A tiny motor in a solar toy car needs a drive pinion on its plain 1 mm steel shaft, which ends 5.5 mm from the motor's front face. It meshes at 10 mm centres with a 31-tooth wheel of module 0.5 and 20°, shifted in by 0.45 module, that lies 3.5 to 5.1 mm from the same face and must turn 31/9 times slower; the wheel is slid into place later from the shaft's free end, and a wall occupies the first 1.2 mm beside the motor. The pinion runs at 8,000 rpm without oil, carries 0.12 mN m at stall and is pressed on at the factory, 50,000 times a year.

The ratio asks for nine teeth. So few would be undercut badly at 20°, so they are shifted out by 0.45 module, which also matches the wheel at 10 mm.

Acetal runs quietly and dry at 8,000 rpm, and it stretches enough for a plain press fit, with no flat or glue. The bore is 0.95 mm, ±0.03, on the 1 mm shaft. That is about 5 % of stretch, backed by nearly 1.4 mm of material under the teeth.

At 3.2 mm long, the pinion grips well and is simply pressed flush with the shaft's end. It then covers 2.3 to 5.5 mm from the motor, so it spans the wheel and clears the wall by 1.1 mm. The free end has 0.4 mm chamfers on its teeth to let the wheel slide in, and the bore has a lead-in at the motor end. Teeth and bore are moulded in one mould half to run true.

The part in FreeCAD (millimetres):

```python
"""Pinion. Pressed on until it is flush with the end of the motor's shaft, which is at z = 0; z runs toward the motor."""

import math
import FreeCAD as App
import Part
from FreeCAD import Vector

LEAD_IN = 0.3
MODULE, PRESSURE_ANGLE, SHIFT, BACKLASH = 0.5, 20.0, 0.45, 0.08
PINION_TEETH = 9
PINION_ADDENDUM, DEDENDUM = 0.92, 1.25  # in modules
TOOTH_LEAD = 0.4
PINION_BORE = 0.95
MOTOR_PINION_L = 3.2


def bore(d, length, lead=LEAD_IN):
    """A parallel bore from z = 0 with a chamfered mouth at z = length."""
    hole = Part.makeCylinder(d / 2, length)
    mouth = Part.makeCone(d / 2, d / 2 + lead, lead, Vector(0, 0, length - lead))
    return hole.fuse(mouth)


def gear_outline(teeth):
    """Involute teeth, one of them on +X. Pinions are shifted out against undercut."""
    alpha, pitch = math.radians(PRESSURE_ANGLE), MODULE * teeth / 2
    base, root, tip = pitch * math.cos(alpha), pitch + MODULE * (SHIFT - DEDENDUM), pitch + MODULE * (SHIFT + PINION_ADDENDUM)
    thickness = MODULE * (math.pi / 2 + 2 * SHIFT * math.tan(alpha)) - BACKLASH / 2

    def polar(radius, angle):
        return Vector(radius * math.cos(angle), radius * math.sin(angle), 0)

    def flank(radius, side):
        roll = math.acos(min(base / radius, 1))
        angle = thickness / (2 * pitch) + math.tan(alpha) - alpha - math.tan(roll) + roll
        return polar(radius, side * angle)

    # The root fillets touch the root circle and the radial foot of each flank
    fillet = 0.3 * MODULE
    foot = thickness / (2 * pitch) + math.tan(alpha) - alpha
    turn = math.asin(fillet / (root + fillet))
    fillet_top = math.sqrt((root + fillet) ** 2 - fillet ** 2)

    tooth = []
    for side in (-1, 1):
        centre = polar(root + fillet, side * (foot + turn))
        middle = centre + polar(fillet, side * (foot + turn / 2 - 3 * math.pi / 4))
        tooth.append(Part.Arc(polar(root, side * (foot + turn)), middle, flank(fillet_top, side)).toShape())
        tooth.append(Part.LineSegment(flank(fillet_top, side), flank(base, side)).toShape())
        involute = Part.BSplineCurve()
        involute.interpolate([flank(base + (tip - base) * (k / 4) ** 1.5, side) for k in range(5)])
        tooth.append(involute.toShape())
    tooth.append(Part.Arc(flank(tip, -1), Vector(tip, 0, 0), flank(tip, 1)).toShape())
    step = 2 * math.pi / teeth
    tooth.append(Part.Arc(polar(root, foot + turn), polar(root, step / 2), polar(root, step - foot - turn)).toShape())

    edges = [e.rotated(Vector(0, 0, 0), Vector(0, 0, 1), i * 360 / teeth) for i in range(teeth) for e in tooth]
    return Part.Face(Part.Wire(Part.sortEdges(edges)[0]))


def pinion_teeth(length):
    """The teeth are chamfered at z = 0, where their wheel slides into mesh."""
    tips = MODULE * (PINION_TEETH + 2 * (SHIFT + PINION_ADDENDUM))
    teeth = gear_outline(PINION_TEETH).extrude(Vector(0, 0, length))
    small = tips / 2 - TOOTH_LEAD
    chamfer = Part.makeCone(small, small + length, length)
    # Half a turn puts the cone's seam in a gap between teeth
    chamfer = chamfer.rotated(Vector(0, 0, 0), Vector(0, 0, 1), 180)
    return teeth.common(chamfer)


pinion = pinion_teeth(MOTOR_PINION_L).cut(bore(PINION_BORE, MOTOR_PINION_L))

result = pinion
Part.show(result)
```
